Pressed with a fingertip against 5.6 N, rising to 7.5 N, this piece lets air into a thigh socket so that the wearer can take it off. It slides in a 14 mm well whose rim is 11 mm above a rubber disc; three flutes in the well's wall, 0.8 mm deep, lead air past the piece. A spring of 6.8 mm inside and 8 mm outside diameter stands on that disc and is 7 mm long at rest. An M3 × 0.5 stem comes up the middle and carries the air plunger: its shoulder is 2 mm above the disc and its tip 9 mm, all 2 mm of travel must end on the disc, and outside air must then still reach the disc's 4.5 mm hole round the stem. Sweat is normal, and 4,000 are made a year.

Measured from the disc, the crown starts at 7 mm, where the spring pushes on its underside, and ends at 13 mm. It thus stands 2 mm out of the well and is flush when pressed. At 13.86 mm across it has 0.14 mm of play, so it is guided and does not tip; a 2.5 mm radius is kind to the finger.

A sleeve 6.5 mm across reaches down inside the spring and centres it. It ends 2 mm above the disc, so the disc itself is the stop. Pressed down, the sleeve would close the ring of air round the stem, so a notch 1.5 mm wide and 0.8 high runs across its end.

The M3 thread is blind, 0.8 mm deeper than the stem, with 3.2 mm of crown left above. Acetal slides dry in the well, takes a fine thread and is turned from bar; only the notch is milled.

The part in build123d (millimetres):

```python
"""Release button. z runs outward, toward the finger; the face of the rubber disc on which the spring stands is at z = -2.5."""

import math
from build123d import *

UP = (Align.CENTER, Align.CENTER, Align.MIN)
VALVE_TOP = 8.5
VALVE_WELL_R = 7
VALVE_WEB = (-5.5, -3)
DISC_T = 0.5
STEM_THREAD = 3
RELEASE = 2
BUTTON_R, BUTTON_Z, BUTTON_TOP = VALVE_WELL_R - 0.07, 4.5, VALVE_TOP + RELEASE
BUTTON_SLEEVE_R, BUTTON_NOTCH = 3.25, (1.5, 0.8)
STEM_SHOULDER = VALVE_WEB[1] + DISC_T + RELEASE
STEM_TOP = STEM_SHOULDER + 1 + 2 * STEM_THREAD
BUTTON_THREAD_END = STEM_TOP + 0.8
BUTTON_OUT = [(BUTTON_SLEEVE_R, STEM_SHOULDER), (BUTTON_SLEEVE_R, BUTTON_Z), (BUTTON_R, BUTTON_Z), (BUTTON_R, BUTTON_TOP - 2.5), (BUTTON_R - 2.5, BUTTON_TOP, -2.5)]


def half_section(outside, inside=(), plane=Plane.XZ):
    """Half the section of a turned piece, from its outer and inner outlines."""
    bottom, top = outside[0][1], outside[-1][1]
    inside = [*([] if inside and inside[0][1] == bottom else [(0, bottom)]), *inside, *([] if inside and inside[-1][1] == top else [(0, top)])]
    with BuildSketch(plane) as sketch:
        with BuildLine():
            for outline in (outside, inside, (inside[0], outside[0]), (inside[-1], outside[-1][:2])):
                for a, b in zip(outline, outline[1:]):
                    if len(b) == 3:
                        RadiusArc(a[:2], b[:2], b[2])
                    elif math.dist(a[:2], b) > 1e-6:
                        Line(a[:2], b)
        make_face()
    return sketch.sketch


def along(point, way):
    """A place at a point, with z along a way."""
    return Location(Plane(origin=point, z_dir=way))


def bore(point, way, d, depth):
    """Cuts a hole in the piece that is being built."""
    with Locations(along(point, way)):
        Cylinder(d / 2, depth, align=UP, mode=Mode.SUBTRACT)


with BuildPart() as button:
    revolve(half_section(BUTTON_OUT), Axis.Z)
    bore((0, 0, STEM_SHOULDER), (0, 0, 1), STEM_THREAD, BUTTON_THREAD_END - STEM_SHOULDER)
    with Locations((0, 0, STEM_SHOULDER)):
        Box(2 * BUTTON_R, *BUTTON_NOTCH, align=UP, mode=Mode.SUBTRACT)  # lets air in under the sleeve when the button is down

result = button.part
```
